This is the foot of a small six-axis robot arm that stands on a machine bed. Dry indoor air, 200 a year. Datum: the bed, on the upright first axis J1; x points forward.

- Bed: four M8 screws on a 135 mm square, two 6 mm dowels at x 57, y ±74. Width at most 180 mm.
- Top, at z 173: a bearing ring with a 96 mm spigot, 13 deep, and eight M4 screws and a 5 mm dowel, at 45°, on 112 mm. A 90 mm gear unit hangs below it.
- A motor, 60 mm square and 103 long, stands shaft up, 115.4 mm behind J1. Its 88 × 75 mm plate has its top at z 126.5 and M4 screws at ±37, ±32.5, the front two from above into a nut bar under it. It must come out backward with the arm standing.
- A stop arm on top: two M8 at x −74.5, y ±11; blows of 4 kN at 45 mm radius.
- A connector plate, 110 mm wide, at x −170, on six M3 screws. The lock nuts of its two sockets, 30 mm across flats, stand inside at y −33, z 54 and 108.
- Below and inside: a 2 mm bottom plate on seven M3 screws, seated at z 5; a clip for the cable bundle that rises through J1, on an M3 screw from below at x −25.7, y −25.2, z 38; an M4 earthing screw at x −160, y −40, z 131.5.
- On each side, at z 162: three M5 threads 29 mm apart, which the arm itself leaves free.
- Loads: 51 N m about J1, 80 N m tilting.

The part is a hollow tower with a motor room behind it. At 200 a year I sand-cast it in A356 round one core and machine it from five sides. The core leaves through the top, the bottom and a 90 × 140 mm hatch at the back, which is also the motor's way out.

The pedestal is 126 mm across with 4.5 mm walls. The tilting load is worst toward a corner, where it adds only 80 / (1.41 × 0.135) ≈ 420 N to one bolt, so the 160 mm square foot can be 13.5 mm thick. Its underside is relieved by 2 mm between four corner pads, so the base cannot rock on a high spot in the middle of the bed.

Two ledges, 10 mm thick and 56 mm apart, carry the motor plate from above and leave room for the pulley between them. The plate's front screws are out of reach from the hatch, so two tapped holes in the box's top open the way to them and are plugged afterwards. The stop arm's M8 threads get bosses 17 mm deep.

The model, in CadQuery:

```python
"""Base."""

from math import acos, atan2, cos, degrees, hypot, pi, radians, sin, sqrt, tan
import cadquery as cq

WALL, STOCK, DRAFT = 4.5, 2.5, tan(radians(1.1))  # cast wall, machining stock, draft from the parting at y = 0
BORE_STOCK = 4
LEAD_IN = 0.5
BLEND = 3  # fillet of a casting's inside corners
PITCH = {3: 0.5, 4: 0.7, 5: 0.8, 8: 1.25, 10: 1.5}
CLEAR = {4: 4.5}
BELTS = {"J1": (40, 48, 121)}  # teeth of the small pulley, the large pulley and the belt
BELT_PITCH = 3


def centres(small, large, teeth):
    """The distance of the two pulleys at which a stock belt is taut."""
    free = (teeth - (small + large) / 2) * BELT_PITCH
    return (free + sqrt(free**2 - 2 * ((large - small) * BELT_PITCH / pi) ** 2)) / 4


FOOT, FOOT_H, FOOT_R, FOOT_PAD, RELIEF = 160, 13.5, 15, 28, 2
BOLT_SQUARE, BOLT_HOLE, BOLT_SEAT, BOLT_SEAT_Z = 135, 10, 24, 12
DOWELS = [(57, 74), (57, -74)]  # 6 H7 from below
PEDESTAL_R, PEDESTAL_H = 63, 173
BOX_BACK, BOX_FRONT, BOX_Y, BOX_H, BOX_EDGE = -170, -83, 55, 167, 2
NECK_X, NECK_Y = -60, 45
PAD_L, PAD_H, PAD_Y, PAD_Z, PAD_PITCH = 72, 14, 64, 162, 29
RING_SPIGOT_D = 96
RING_SPIGOT_H = 13
RING_PCD = 112
RING_SCREWS = 8
RING_PIN_D = 5
RING_PIN_L = 12
RING_PIN_ANGLE = 45
STOP_ROOT = -66
STOP_HEAD = (17, 38)
STOP_ARM_SCREWS, STOP_BOSS_H = [(STOP_ROOT - STOP_HEAD[0] / 2, s * 11) for s in (1, -1)], 17
J1_SEAT = PEDESTAL_H - RING_SPIGOT_H
LEDGE_Z, LEDGE_H, LEDGE_Y, LEDGE_END = 126.5, 10, 28, -72  # carries the J1 motor
J1_MOTOR_X, J1_SLOTS = -centres(*BELTS["J1"]), (37, 32.5)
J1_FRONT_SCREWS, J1_REAR_SCREWS = [[(J1_MOTOR_X + k * J1_SLOTS[0], s * J1_SLOTS[1]) for s in (1, -1)] for k in (1, -1)]
BOX_PLUG_D = 10
J1_HEAD_Z = LEDGE_Z + LEDGE_H - 1
FLOOR_Z = 5
FLOOR = [(0, 0, 60), (-35, 61, -10), (-158, 43, 8), (-158, -43, 8), (-35, -61, -10)]
FLOOR_SCREWS = [(55.5, 0)] + [(x, s * y) for x, y in ((0, 55.5), (-100, 47), (-150, 47)) for s in (1, -1)]
HATCH_Y, HATCH_Z = 45, (16, 156)
BACK_SCREWS = [(s * 50, z) for z in (12, 74, 158) for s in (1, -1)]
FITTING_Y = -33
FITTING_Z = (54, 108)
NUT_FLATS = 30
EARTH_AT = (-160, -40, LEDGE_Z + LEDGE_H / 2)
BASE_RUN_Z, BASE_RUN_WAY, BASE_CLIP_R, CLIP_LUG_H = 30, 205, 34, 8  # the bundle's height and bearing, where a cast lug carries its clip
BASE_CLIP_REACH, BASE_CLIP_LIFT = 12, 8


def near(y):
    """The side plane at -y, looking outward: sketch x and y are the piece's x and z."""
    return cq.Plane((0, -y, 0), (1, 0, 0), (0, -1, 0))


def across(x):
    """The plane across the arm at x: sketch x and y are the piece's y and z."""
    return cq.Plane((x, 0, 0), (0, 1, 0), (1, 0, 0))


def polar(r, angle, centre=(0, 0)):
    return (centre[0] + r * cos(radians(angle)), centre[1] + r * sin(radians(angle)))


def circle_of(pcd, count, start=0):
    return [polar(pcd / 2, start + k * 360 / count) for k in range(count)]


def turned(points, angle):
    """Points or circles turned about the origin."""
    c, s = cos(radians(angle)), sin(radians(angle))
    return [(p[0] * c - p[1] * s, p[0] * s + p[1] * c, *p[2:]) for p in points]


def rounded(corners):
    """The circles that round a counter-clockwise polygon of (x, y, radius); hollow corners get a negative radius."""
    circles = []
    for a, (x, y, r), b in zip(corners[-1:] + corners[:-1], corners, corners[1:] + corners[:1]):
        into, out = atan2(y - a[1], x - a[0]), atan2(b[1] - y, b[0] - x)
        bend = (out - into + pi) % (2 * pi) - pi
        r = r if bend > 0 else -r
        circles.append((*polar(r / cos(bend / 2), degrees(into + bend / 2) + 90, (x, y)), r))
    return circles


def oblong(w, h, r, centre=(0, 0)):
    return [(centre[0] + sx * (w / 2 - r), centre[1] + sy * (h / 2 - r), r) for sx, sy in ((1, -1), (1, 1), (-1, 1), (-1, -1))]


def tangents(circles):
    """For each circle of a counter-clockwise chain: where the outline meets it, its middle, where it leaves, and the radius."""
    normals = [degrees(atan2(b[1] - a[1], b[0] - a[0]) - acos((a[2] - b[2]) / hypot(b[0] - a[0], b[1] - a[1]))) for a, b in zip(circles, circles[1:] + circles[:1])]
    arcs = []
    for (x, y, r), start, end in zip(circles, normals[-1:] + normals[:-1], normals):
        sweep = (end - start) % 360 if r >= 0 else -((start - end) % 360)
        arcs.append((polar(r, start, (x, y)), polar(r, start + sweep / 2, (x, y)), polar(r, end, (x, y)), r))
    return arcs


def wrap(circles, on):
    """The outline round a chain of circles joined by tangents."""
    if len(circles) == 1:
        x, y, r = circles[0]
        return cq.Workplane(on).moveTo(x, y).circle(r)
    arcs = tangents(circles)
    outline = cq.Workplane(on).moveTo(*arcs[-1][2])
    for start, middle, end, r in arcs:
        outline = outline.lineTo(*start)
        if abs(r) > 1e-6:
            outline = outline.threePointArc(middle, end)
    return outline.close()


def sharp(corners, inset):
    """A polygon of (x, y, radius) with its sides drawn in by inset."""
    moved = rounded([(x, y, 1) for x, y, _ in corners])
    return [(x + (c[0] - x) * inset * c[2], y + (c[1] - y) * inset * c[2], r and max(r - inset * c[2], 0.5)) for (x, y, r), c in zip(corners, moved)]


def drafted(corners, y):
    """A side profile drawn to both sides of the parting, with draft; it has its named sizes at y."""
    parting = wrap(rounded(sharp(corners, -DRAFT * y)), near(0)).val()
    end = wrap(rounded(corners), near(y)).val()
    return cq.Workplane(obj=cq.Solid.makeLoft([parting, end], True)).mirror("XZ", union=True)


def lathe(profile):
    """A solid of revolution about z from (diameter, z) points."""
    return cq.Workplane("XZ").polyline([(d / 2, z) for d, z in profile]).close().revolve(360, (0, 0, 0), (0, 1, 0))


def level(z):
    return cq.Plane((0, 0, z), (1, 0, 0), (0, 0, 1))


def under(z):
    """A level plane that looks down: sketch y is the piece's -y."""
    return cq.Plane((0, 0, z), (1, 0, 0), (0, 0, -1))


def behind(x):
    """A plane across the arm that looks back: sketch x is the piece's -y."""
    return cq.Plane((x, 0, 0), (0, -1, 0), (-1, 0, 0))


def side(s, y):
    """The near (s = 1) or far (s = -1) side plane, looking outward; on the far one, sketch y is the piece's -z."""
    return cq.Plane((0, -s * y, 0), (1, 0, 0), (0, -s, 0))


def seen(s, points):
    """Points or circles (x, z) as they lie in side(s)."""
    return [(p[0], s * p[1], *p[2:]) for p in points][::s]


def disc(d, at=(0, 0)):
    return [(*at, d / 2)]


def ring_screws():
    return circle_of(RING_PCD, RING_SCREWS, 180 / RING_SCREWS)


def four(x, y, centre=(0, 0)):
    return [(centre[0] + sx * x, centre[1] + sy * y) for sx, sy in ((1, 1), (-1, 1), (-1, -1), (1, -1))]


POINT = 0.5 / tan(radians(70))  # height of a carbide drill's point, for each mm of diameter


def faced(name, on, outline, depth=STOCK + 4):
    return "face", name, on, outline, 0, depth


def pocketed(name, on, outline, depth):
    return "pocket", name, on, outline, 0, depth


def bored(name, on, d, depth, at=(0, 0)):
    """An H7 seat."""
    return "bore", name, on, [at], d, depth


def drilled(name, on, points, d, depth):
    return "drill", name, on, points, d, depth


def sunk(name, on, points, d, depth):
    return "sink", name, on, points, d, depth


def tapped(name, on, points, d, depth):
    return "tap", name, on, points, d, depth


def reamed(name, on, points, d, depth):
    return "ream", name, on, points, d, depth


def pilot_hole(kind, d, depth):
    """Diameter and full depth of the drill that a hole starts with."""
    if kind == "tap":
        return round(d - PITCH[d], 1), depth + 1.5 * PITCH[d] + 0.2
    return (round(d - 0.2, 1), depth + 0.6) if kind == "ream" else (d, depth)


def machine(part, cuts):
    """Takes the features off the part."""
    for kind, _, on, where, d, depth in cuts:
        if kind in ("face", "pocket"):
            part = part.cut(wrap(where, on).extrude(depth))
            continue
        if kind == "bore":
            profile = [(d + 2 * LEAD_IN, 0.6), (d + 2 * LEAD_IN, 0), (d, -LEAD_IN), (d, -depth), (0, -depth)]
        elif kind == "sink":
            profile = [(d, 0.6), (d, -depth), (0, -depth)]
        else:
            pilot_d, pilot_depth = pilot_hole(kind, d, depth)
            profile = [(d, 0.6), (d, -depth)] + [(pilot_d, -depth), (pilot_d, -pilot_depth)] * (pilot_d < d) + [(0, -pilot_depth - pilot_d * POINT)]
        hole = lathe([(0, 0.6), *profile]).val()
        part = part.cut(cq.Workplane(on).pushPoints(where).eachpoint(lambda loc: hole.moved(loc), True))
    return part


def drum(d, bottom, top):
    """An upright cylinder whose ends have draft."""
    ends = drafted([(d, bottom, 0), (d, top, 0), (-d, top, 0), (-d, bottom, 0)], d / 2 + 1)
    return wrap(disc(d), level(bottom - 3)).extrude(top - bottom + 6).intersect(ends)


def box_plan(back, inset, r=0):
    """The rear box and its neck from above."""
    half = [(back, inset - BOX_Y, r), (BOX_FRONT - inset / 5, inset - BOX_Y, 6), (NECK_X - inset / 5, inset - NECK_Y, 20), (-20, inset - NECK_Y, 0)]
    return rounded(half + [(x, -y, r) for x, y, r in half[::-1]])


def on_pedestal(edge):
    """Whether an edge ends on the pedestal's round wall."""
    return all(abs(hypot(v.X, v.Y) - PEDESTAL_R) < 0.01 for v in edge.Vertices())


def base_skin():
    half, wall = FOOT / 2, PEDESTAL_R + 1
    part = (
        drum(2 * PEDESTAL_R, 1, PEDESTAL_H + STOCK)
        .union(drafted([(x, z, 3) for x, z in four(PAD_L / 2, PAD_H / 2, (0, PAD_Z))], PAD_Y + 2))
        .edges(cq.selectors.BoxSelector((-PAD_L / 2 - 4, -wall, PAD_Z - 10), (PAD_L / 2 + 4, wall, PAD_Z + 10), boundingbox=True))
        .fillet(2)
    )
    box = (
        wrap(box_plan(BOX_BACK - 10, 0), level(-6))
        .extrude(BOX_H + 10)
        .intersect(drafted([(0, RELIEF - STOCK, 0), (0, BOX_H, 0), (BOX_BACK - STOCK, BOX_H, 0), (BOX_BACK - STOCK, RELIEF - STOCK, 0)], BOX_Y + 1))
        .edges()
        .filter(lambda e: e.BoundingBox().zmin > BOX_H - 1 and min(abs(v.Y) for v in e.Vertices()) > 1)
        .fillet(BOX_EDGE)
    )
    part = part.union(box).edges().filter(lambda e: on_pedestal(e) and e.Center().x < -PAD_L / 2 - 3).fillet(BLEND)
    foot = (
        wrap(oblong(FOOT + 2.4, FOOT, FOOT_R), level(-6))
        .extrude(FOOT_H + 10)
        .intersect(drafted([(half - 0.5, -STOCK, 0), (half - 0.5, FOOT_H, 0), (0.5 - half, FOOT_H, 0), (0.5 - half, -STOCK, 0)], half + 1))
    )
    part = (
        part.union(foot)
        .edges(cq.selectors.BoxSelector((-half - 5, -wall, FOOT_H), (wall, wall, FOOT_H + 2), boundingbox=True))
        .fillet(BLEND)
    )
    back, front = STOP_ROOT - STOP_HEAD[0], 9 - PEDESTAL_R  # the stop arm's boss
    return part.union(drafted([(back, BOX_H - 3, 0), (front, BOX_H - 3, 0), (front, PEDESTAL_H + 2, 0), (back, PEDESTAL_H + 2, 0)], STOP_HEAD[1] / 2))


def hollow(circles, on, height, edge=3):
    """A cored round room with rounded corners at both ends."""
    return wrap(circles, on).extrude(height).edges("%CIRCLE").fillet(edge)


def base_clip_screw():
    return polar(BASE_CLIP_REACH, BASE_RUN_WAY + 90, polar(BASE_CLIP_R, BASE_RUN_WAY))


def base_room():
    """What the core takes out of the base, up to its three openings."""
    box = (
        wrap(box_plan(BOX_BACK + 8, WALL, 5), level(12))
        .extrude(BOX_H - WALL - 12)
        .faces("|Z")
        .edges()
        .filter(lambda e: e.Center().x < -25)
        .fillet(BLEND)
    )
    part = (
        hollow(disc(2 * (PEDESTAL_R - WALL)), level(12), J1_SEAT - 14)
        .union(box)
        .union(wrap(disc(RING_SPIGOT_D - BORE_STOCK), level(J1_SEAT - 10)).extrude(40))
        .union(wrap(disc(104), level(-10)).extrude(30))
        .union(wrap(box_plan(BOX_BACK + 11, 12, 5), level(-10)).extrude(30))
        .union(wrap(oblong(2 * HATCH_Y, HATCH_Z[1] - HATCH_Z[0], 5, (0, sum(HATCH_Z) / 2)), across(BOX_BACK - 8)).extrude(22))
    )
    for s in (1, -1):
        ledge = oblong(40, LEDGE_H + STOCK, 3, (s * (LEDGE_Y + 20), LEDGE_Z + (LEDGE_H - STOCK) / 2))
        part = part.cut(wrap(ledge, across(BOX_BACK + 6)).extrude(LEDGE_END - BOX_BACK - 6))
    for at in J1_FRONT_SCREWS:
        part = part.cut(wrap(disc(2 * BOX_PLUG_D, at), level(BOX_H - 10)).extrude(10))
    part = part.cut(wrap([(*at, STOP_HEAD[0] / 2) for at in STOP_ARM_SCREWS], level(PEDESTAL_H - STOP_BOSS_H)).extrude(STOP_BOSS_H))
    x, y = base_clip_screw()
    return part.cut(wrap([(x, y, 6), (x, -PEDESTAL_R, 8)], level(BASE_RUN_Z + BASE_CLIP_LIFT - 2)).extrude(CLIP_LUG_H + 2))


def base_cuts():
    half, pad, bolt, (x, y) = FOOT / 2, FOOT / 2 - FOOT_PAD, BOLT_SQUARE / 2, base_clip_screw()
    quarter = [(half + 12, -pad, 8), (half + 12, pad, 8), (pad, pad, 3)]
    cross = [p for k in range(4) for p in turned(quarter, 90 * k)]
    cross[6:8] = [(-half - 1, pad, 3), (-half - 1, half, 8), (BOX_BACK - 14, half, 8), (BOX_BACK - 14, -half, 8), (-half - 1, -half, 8), (-half - 1, -pad, 3)]
    cuts = [
        faced("foot", under(0), oblong(2 * half + 110, 2 * half + 10, 1, (-50, 0))),
        pocketed("relief between the corner pads", under(RELIEF), rounded(cross), RELIEF + 1),
        pocketed("seat of the bottom plate", under(FLOOR_Z), [(x, y, r + 0.3) for x, y, r in FLOOR], FLOOR_Z),
        drilled("bolt holes", under(0), four(bolt, bolt), BOLT_HOLE, FOOT_H + 2),
        reamed("dowel holes", under(0), DOWELS, 6, 7),
        tapped("bottom plate screws", under(FLOOR_Z), FLOOR_SCREWS, 3, 8.5),
        pocketed("seat of the cable clip", under(BASE_RUN_Z + BASE_CLIP_LIFT), disc(16, (x, -y)), 3),
        tapped("clip screw", under(BASE_RUN_Z + BASE_CLIP_LIFT), [(x, -y)], 3, CLIP_LUG_H + 1),
        faced("top of the pedestal", level(PEDESTAL_H), disc(2 * PEDESTAL_R + 4) + [(*at, STOP_HEAD[0]) for at in STOP_ARM_SCREWS]),
        tapped("stop arm screws", level(PEDESTAL_H), STOP_ARM_SCREWS, 8, STOP_BOSS_H + 3),
        bored("seat of the J1 ring", level(PEDESTAL_H), RING_SPIGOT_D, RING_SPIGOT_H + 3),
        tapped("ring screws", level(PEDESTAL_H), ring_screws(), 4, 10),
        reamed("ring dowel", level(PEDESTAL_H), [polar(RING_PCD / 2, RING_PIN_ANGLE)], RING_PIN_D, RING_PIN_L / 2 + 0.5),
        tapped("blanking screws", level(BOX_H + 0.5), J1_FRONT_SCREWS, BOX_PLUG_D, 14),
        sunk("seats of the J1 plate's front screws", level(J1_HEAD_Z + 3), J1_FRONT_SCREWS, 8, 3),
        drilled("J1 plate's front screws", level(J1_HEAD_Z), J1_FRONT_SCREWS, CLEAR[4], LEDGE_H),
        faced("back of the box", behind(BOX_BACK), oblong(2 * BOX_Y + 4, BOX_H + 6, 1, (0, BOX_H / 2 + 1))),
        pocketed("seat of the J1 motor plate", behind(LEDGE_END + 1), oblong(2 * J1_SLOTS[1] + 27, 20, 8.5, (0, LEDGE_Z - 10)), LEDGE_END - BOX_BACK + 1),
        *[pocketed("room for a lock nut", behind(BOX_BACK + 9), disc(NUT_FLATS + 5, (-FITTING_Y, z)), 10) for z in FITTING_Z],
        pocketed("earthing face", behind(EARTH_AT[0]), [(y, EARTH_AT[2], 6) for y in (LEDGE_Y - 2, -EARTH_AT[1])], EARTH_AT[0] - BOX_BACK + 1),
        tapped("earthing screw", behind(EARTH_AT[0]), [(-EARTH_AT[1], EARTH_AT[2])], 4, 8.5),
        tapped("connector plate screws", behind(BOX_BACK), BACK_SCREWS, 3, 7),
        tapped("J1 plate's rear screws", under(LEDGE_Z), J1_REAR_SCREWS, 4, LEDGE_H + 1.5),
    ]
    for s in (1, -1):
        cuts += [
            faced("side pad", side(s, PAD_Y), seen(s, oblong(PAD_L + 6, PAD_H + 6, 1, (0, PAD_Z)))),
            tapped("side pad holes", side(s, PAD_Y), seen(s, [(k * PAD_PITCH, PAD_Z) for k in (-1, 0, 1)]), 5, 8),
            *[pocketed("bolt seat", side(s, half - BOLT_SEAT), seen(s, oblong(BOLT_SEAT + 6, 7, 3.2, (k * (half - BOLT_SEAT / 2 + 3), BOLT_SEAT_Z + 3.5))), BOLT_SEAT + 1) for k in (1, -1)],
        ]
    return cuts


result = machine(base_skin().cut(base_room()), base_cuts())
```
